A planet carrier floats lengthwise inside a gearbox and needs something to run against at each end. Use the same part at both ends, 600 a year.

At each end the carrier has a steel spigot of 29.8 mm, and the gap from its shoulder to the neighbouring face is 2.2 mm. The front shoulder is 36 mm across and faces a steel carrier turning 210 rpm slower. The rear shoulder is 66 mm across and faces a fixed anodised aluminium plate; there the relative speed is 240 rpm. The rear spigot is 1.5 mm long.

Pin holes open into some of these faces, from 17.5 mm radius outward, with the pins 1 mm below the surface. The carrier needs a little end play. Spur gears give no thrust, so the load is the stage's own weight, under 20 N. Semi-fluid grease is always present. Keep within 60 mm diameter.

With 20 N at most, speed matters more than strength. At 44 mm across, the rim slides at π × 0.044 × 4 = 0.55 m/s, which is easy for greased phosphor bronze on steel or on the anodised plate.

The washer is 2 mm thick, so 0.2 mm of the gap is left as play at each end. Its 30 mm bore turns freely on the 29.8 spigot. At the rear at most 0.9 mm is open past the spigot, so the washer can't slip off. The outside of 44 mm carries it across the pin holes onto the metal between them.

It is turned and parted from tube, then faced to thickness, since the thickness sets the play. The edges of one face are broken by 0.3 mm; that face goes toward the spigot's shoulder and clears the corner there.

The model, in CadQuery:

```python
"""Carrier washer."""

import cadquery as cq

BREAK = 0.3  # broken edge
THRUST_BORE = 30
THRUST_D = 44
THRUST_T = 2

washer = (
    cq.Workplane("XY")
    .circle(THRUST_D / 2)
    .circle(THRUST_BORE / 2)
    .extrude(THRUST_T)
    .faces("<Z")
    .edges()
    .chamfer(BREAK)
)

result = washer
```
